- Turns a prosthetic thumb from a worm wheel's slipping clutch, which limits the torque to 2 N m.
- All positions are along the axis from the inner end, in mm.
- Inner bush: 3.03 bore, ending at 2.35.
- Clutch hub: hardened steel, from 2.45 to 6.95, bore 4.63 with a flat 1.52 from the axis. It is bonded to the shaft.
- Main bush: 5.03 bore, from 7.05 to 13.2. An O-ring 5 × 1 lies in it at 9.1.
- Thumb's root: nylon, from 13.5, with a slot 5.24 wide whose floor is at 17.9. A 2 mm pin, 14 long and pressed into the nylon, crosses it at 15.8.
- The shaft goes in from the thumb's side, through all three bores.
- The thumb's root also pushes sideways with about 200 N.
- Wet at the thumb's end, greased inside.
- Needed: 500 a year.

Torque enters through one small flat and leaves through nylon, and those two places decide the shaft.

On the hub's flat, 3.5 mm wide and 4.5 mm long, 2 N m peaks near 440 MPa at the edge. Soft stainless would yield, so the shaft is 420 bar bought quenched and tempered. It needs no heat treatment after turning.

The diameters rise from 3 to 4.6, 5 and 9.8 mm, so it slides in from the thumb's side and all seats are turned in one chucking. Short chamfers lead each step past its bore and the O-ring. Twisting is highest in the section with that flat, about 165 MPa at 2 N m.

The 9.8 mm head is milled to a tang 5 mm thick. Its width keeps the nylon slot to about 39 MPa if it carries all the torque; a tang cut from the 5 mm shaft would crush it. A reamed 2.03 mm cross hole takes the pin, which keeps the thumb from pulling off. The pin has less play than the tang, so it also turns the thumb first, and at 2 N m presses its holes in the nylon to about 32 MPa, or 44 MPa when the 200 N also pushes across it. The tang takes over the torque if they wear.

The part in CadQuery (millimetres):

```python
"""Thumb shaft, along z. Its inner end lies at z = 13.7, so z is 13.7 more than a position from that end."""

import cadquery as cq

LINK_PIN = 2
RUN = 0.03
ROD_D = 5
SHAFT_STEPS = [(13.7, 3), (16.15, 4.6), (20.7, ROD_D), (27.05, 9.8), (31.5, 0)]  # where each step starts along z, and its diameter; the last entry ends the shaft
WHEEL_FLAT = 1.5
TANG = 5
TANG_PIN_X = 29.5


def solid_of(profile):
    """Revolves a profile of (diameter, z) about z, closed on its axis."""
    points = [(0, profile[0][1]), *((d / 2, z) for d, z in profile), (0, profile[-1][1])]
    return cq.Workplane("XZ").polyline(points).close().revolve(360, (0, 0), (0, 1))


THUMB_SHAFT_PROFILE = list(dict.fromkeys(corner for (x, d), (end, _) in zip(SHAFT_STEPS, SHAFT_STEPS[1:]) for corner in ((d - 0.4, x), (d, x + 0.3), (d, end))))

wheel_flat = (
    cq.Workplane("XY", origin=(0, WHEEL_FLAT, SHAFT_STEPS[1][0]))
    .box(10, 5 - WHEEL_FLAT, SHAFT_STEPS[2][0] - SHAFT_STEPS[1][0], centered=(True, False, False))
)
tang_sides = (
    cq.Workplane("XY", origin=(0, 0, SHAFT_STEPS[3][0]))
    .pushPoints([(0, TANG / 2 + 2), (0, -TANG / 2 - 2)])
    .rect(12, 4)
    .extrude(SHAFT_STEPS[4][0] - SHAFT_STEPS[3][0])
)
tang_pin = (
    cq.Workplane("XZ", origin=(0, 0, TANG_PIN_X))
    .circle((LINK_PIN + RUN) / 2)
    .extrude(5, both=True)
)

result = solid_of(THUMB_SHAFT_PROFILE).cut(wheel_flat).cut(tang_sides).cut(tang_pin)
```
